Needed: the rotating shaft at the free end of a work positioner. Measure along its axis from the arm's wall, outward positive.

It runs in two 6012 bearings (60 x 95 x 18) that occupy -64 to -46 and 24 to 42. Their outer rings rest against shoulders in the sleeve between them, so the shaft must hold both inner rings from outside. The sleeve and shaft float 4 mm either way; the fixed housing ends at 54.

At 83 an insulating disc sits on the shaft's end. It has a recess 142 mm wide and 3 deep for centring, and twelve M12 screws pass through it on a 116 mm circle, the first at 15°. The work's weight, 2.5 kN, acts at 110. Speed is up to 20 rpm, with the work driving the shaft. Behind the rear bearing a fixed ring with a 98 mm hole reaches to -73; past it the arm is hollow to -290. Yearly need is 120.

C45, turned, with both bearing seats in line. The journal is 60.02 mm, a light press in both inner rings. A 68 mm shoulder at 42 bears on the front ring without reaching the seal. A circlip in a 57 mm groove behind -64 holds the rear ring. Between them they keep the bearings on the sleeve's shoulders.

The front flange is 141.9 mm wide, to centre the disc's 142 mm recess, and runs from 61 to 83. That leaves 7 mm to the housing, or 3 mm when the shaft has floated fully inward. Its 22 mm thickness takes twelve through M12 threads.

At the step beside the front bearing the load has a 68 mm lever: 170 N m. With a 36 mm bore right through, the section modulus is about 18,500 mm³, so the stress is 9 MPa. The bore saves over a kilogram and costs no useful stiffness.

The part in CadQuery (millimetres):

```python
"""Tail spindle."""

import cadquery as cq

BEARING_6012 = (60, 95, 18)
PRESS = 0.02
RUN = 0.1
CIRCLIP_60 = (70, 57, 2, 2.15)  # DIN 471: outside, groove, thickness, groove's width
CLAMPING_LENGTH = 2500
SOLID_100_OUTPUT = 142
OUT_SCREW, OUT_CIRCLE, OUT_COUNT, OUT_FIRST = 12, 116, 12, 15
BEAM_END = 1750
WEB_END = 1270
ARM_X = (WEB_END + BEAM_END) / 2
ARM_TUBE = 300
FACEPLATE_THICK = 25
BRUSH_TRACK, HUB_INSULATOR = (286, 1), (154, 3)  # on the faceplate's back
HUB_FACE = BRUSH_TRACK[1] - HUB_INSULATOR[1]  # of reducer or tail spindle, from the faceplate's back
TAIL_LENGTH = 54
QUILL_Z = (-64, 42)
TAIL_FLOAT = 4
COLLAR = 68
BORE = 36
EDGE = 0.5

d, back, flange = BEARING_6012[0], QUILL_Z[0] - 8, TAIL_LENGTH + TAIL_FLOAT + 3
face = ARM_X - ARM_TUBE / 2 - CLAMPING_LENGTH / 2 - FACEPLATE_THICK + HUB_FACE

shaft = (
    cq.Workplane("XY", origin=(0, 0, back))
    .circle((d + PRESS) / 2)
    .extrude(QUILL_Z[1] - back)
    .faces("<Z").edges().chamfer(EDGE)
)
collar = (
    cq.Workplane("XY", origin=(0, 0, QUILL_Z[1]))
    .circle(COLLAR / 2)
    .extrude(flange - QUILL_Z[1])
    .faces("<Z").edges().chamfer(EDGE)
)
output = (
    cq.Workplane("XY", origin=(0, 0, flange))
    .circle((SOLID_100_OUTPUT - RUN) / 2)
    .extrude(face - flange)
    .edges("%CIRCLE").chamfer(EDGE)
)
spindle = shaft.union(collar).union(output)

# Bore, chamfered at both ends
spindle = (
    spindle.faces(">Z").workplane(origin=(0, 0, face))
    .hole(BORE)
    .edges("%CIRCLE").edges(cq.selectors.RadiusNthSelector(0))
    .chamfer(EDGE)
)

# Circlip groove
groove = (
    cq.Workplane("XY", origin=(0, 0, QUILL_Z[0]))
    .circle(CIRCLIP_60[0] / 2)
    .circle(CIRCLIP_60[1] / 2)
    .extrude(-CIRCLIP_60[3])
)
spindle = spindle.cut(groove)

# Screw holes through the flange
spindle = (
    spindle.faces(">Z").workplane(origin=(0, 0, face))
    .polarArray(OUT_CIRCLE / 2, OUT_FIRST, 360, OUT_COUNT)
    .hole(OUT_SCREW, face - flange)
)

result = spindle
```
